Needed: the arm that swings a locking pin into the striker of a centrifuge's lid. One sits at each end of the lock shaft, 3,000 a year in all.

The shaft is 9.96 mm in diameter and ends flush with the arm's outer face. A 3 mm spring pin, 16 mm long, goes through both, square to the arm. The locking pin is an 8 × 18 mm dowel, 14 mm from the shaft's axis, and must project 10 mm outboard. Along the shaft there is 10 mm between the bearing's flange and the striker.

Open, the arm points level to the rear and rests under a stop: a 7 mm screw head, 16 mm behind the shaft and 12 mm above it. It then turns 95° downward. There its front edge must press a switch plunger whose free tip is 9 mm in front of the shaft and 14 mm below it.

A jam can put the drive's full 1.5 N m on one arm.

This arm does three jobs: it carries the locking pin, meets the stop and works the lock switch. All three follow from a flat outline, so I cut it by laser from 8 mm S235 plate, ream both bores and zinc plate it.

The plate fills most of the 10 mm beside the bearing. It leaves 2 mm for play and for clearance to the striker, and gives the dowel 8 mm of seat. That bore is 7.97 mm, so the dowel is a press fit with 0.03 mm of interference.

The arm is 17 mm wide with round ends. Half of that, 8.5 mm, is the height of the stop's lower edge above the shaft, so the open arm lies level to within 1°. At 95° the opposite edge pushes the switch plunger in by about 0.7 mm.

A 3 mm hole crosses the 10 mm shaft bore at mid-thickness. The full torque loads each side of the spring pin with 1,500 / 10 = 150 N. On 3 × 3 mm of plate that is 17 MPa.

CAD program (build123d, mm):

```python
"""Crank."""

from build123d import *

CUT = Mode.SUBTRACT
PRESS = 0.03  # interference of pins and bushes in reamed holes
THROW = 14
CRANK_W = 17
CRANK_T = 8
CRANK_PIN = 8


def rod(start, way, d, length):
    return Solid.make_cylinder(d / 2, length, Plane(start, z_dir=way))


def arm(length, bore, pin):
    with BuildPart() as plate:
        with BuildSketch():
            SlotCenterPoint((length / 2, 0), (0, 0), CRANK_W)
            Circle(bore / 2, mode=CUT)
            with Locations((length, 0)):
                Circle(pin / 2, mode=CUT)
        extrude(amount=CRANK_T)
    return plate.part


with BuildPart() as crank:
    add(arm(THROW, 10, CRANK_PIN - PRESS))
    add(rod((0, -CRANK_W, CRANK_T / 2), (0, 1, 0), 3, 2 * CRANK_W), mode=CUT)

result = crank.part
```
